- Moves the second finger of a small robot gripper, driven by teeth on the first finger's crank.
- Datum: its pivot.
- Pivot: a fixed journal of Ø4.95, with 2.2 between shoulder and cap washer.
- Mating teeth: module 2, 12 to the full circle, pressure angle 25°, 2 thick, centre 24 away, square to the gripper's length. When both cranks point straight ahead, the mate has a gap between two teeth on the line of centres.
- Finger pin: a sleeve of Ø3.97, 34 from the pivot.
- Travel: 13° inwards to 63° outwards from straight ahead.
- Load: 2 N m, if this finger alone is blocked. Blocked at its tip and fully open, it also pulls the pin away from the pivot with 660 N.
- Dry classrooms.
- One per gripper, 1,000 a year.

The teeth decide the material. At a pitch radius of 12 mm, 2 N m is 167 N on one tooth. With 2 mm thickness, module 2 and a form factor of about 0.25, that is 167 / (2 × 2 × 0.25) = 167 MPa. Common sheet such as 5052 yields near 190 MPa, which leaves nothing for shocks. 7075-T6 yields near 500 MPa.

The outline is laser-cut from 2 mm sheet, which leaves 0.2 mm of end play on the journal. Teeth this coarse suit the cut, with 0.15 mm taken off for backlash. Only five are needed for 76° of travel, set half a pitch from the mate's. A plain rim closes the hub beyond them.

The arm tapers from 11 to 8 mm. Beside the pin's hole the pull gives 660 / (4 × 2) = 83 MPa; at the hub, pull and bending together stay below that.

Both bores are reamed, to 5 and 4 mm, because their play shows at the fingertip.

CAD program (CadQuery, mm):

```python
"""Idle crank."""

from math import acos, cos, degrees, hypot, radians, sin, tan
import cadquery as cq

SHEET = 2
MODULE, TEETH, PRESSURE, BACKLASH, TOOTH_R = 2, 12, 25, 0.15, 0.6
CRANK_L = 34
CRANK_RIM, CRANK_ROOT_W, CRANK_END_R, SECTOR_TEETH, HORN_TURN = 12.5, 11, 4, 5, 45
PIVOT = 4
BUSH_SEAT = 5


def polar(r, angle):
    return r * cos(radians(angle)), r * sin(radians(angle))


def crank_blank(first):
    """Hub, arm towards -x and a sector of involute teeth, the first at that angle."""
    pitch_r, step = MODULE * TEETH / 2, 360 / TEETH
    base_r, tip_r, root_r = pitch_r * cos(radians(PRESSURE)), pitch_r + MODULE, pitch_r - 1.25 * MODULE
    involute = lambda r: degrees(tan(acos(base_r / r)) - acos(base_r / r))
    half = lambda r: step / 4 - degrees(BACKLASH / 2 / pitch_r) + involute(pitch_r) - involute(r)
    last = first + (SECTOR_TEETH - 1) * step

    blank = cq.Workplane("XY").circle(root_r).extrude(SHEET)
    for k in range(SECTOR_TEETH):
        low, high = [[polar(r, first + k * step + s * half(r)) for r in (base_r, pitch_r, tip_r)] for s in (-1, 1)]
        tooth = (
            cq.Workplane("XY")
            .lineTo(*low[0])
            .threePointArc(low[1], low[2])
            .lineTo(*high[2])
            .threePointArc(high[1], high[0])
            .close()
            .extrude(SHEET)
        )
        blank = blank.union(tooth)
    blank = (
        blank.edges("|Z")
        .filter(lambda e: abs(hypot(e.Center().x, e.Center().y) - root_r) < 0.01)
        .fillet(TOOTH_R)
    )

    # the plain rim behind the teeth
    rim_start = last + 0.8 * step
    rim = (
        cq.Workplane("XY")
        .lineTo(*polar(CRANK_RIM, rim_start))
        .threePointArc(polar(CRANK_RIM, (rim_start + 180) / 2), polar(CRANK_RIM, 180))
        .close()
        .extrude(SHEET)
    )
    arm = (
        cq.Workplane("XY")
        .polyline([(0, -CRANK_ROOT_W / 2), (0, CRANK_ROOT_W / 2), (-CRANK_L, CRANK_END_R), (-CRANK_L, -CRANK_END_R)])
        .close()
        .extrude(SHEET)
    )
    end = cq.Workplane("XY").center(-CRANK_L, 0).circle(CRANK_END_R).extrude(SHEET)
    return blank.union(rim).union(arm).union(end)


crank = (
    crank_blank(HORN_TURN - 180 + 180 / TEETH)
    .faces(">Z").workplane(origin=(-CRANK_L, 0, 0)).hole(PIVOT)
    .faces(">Z").workplane(origin=(0, 0, 0)).hole(BUSH_SEAT)
)

result = crank
```
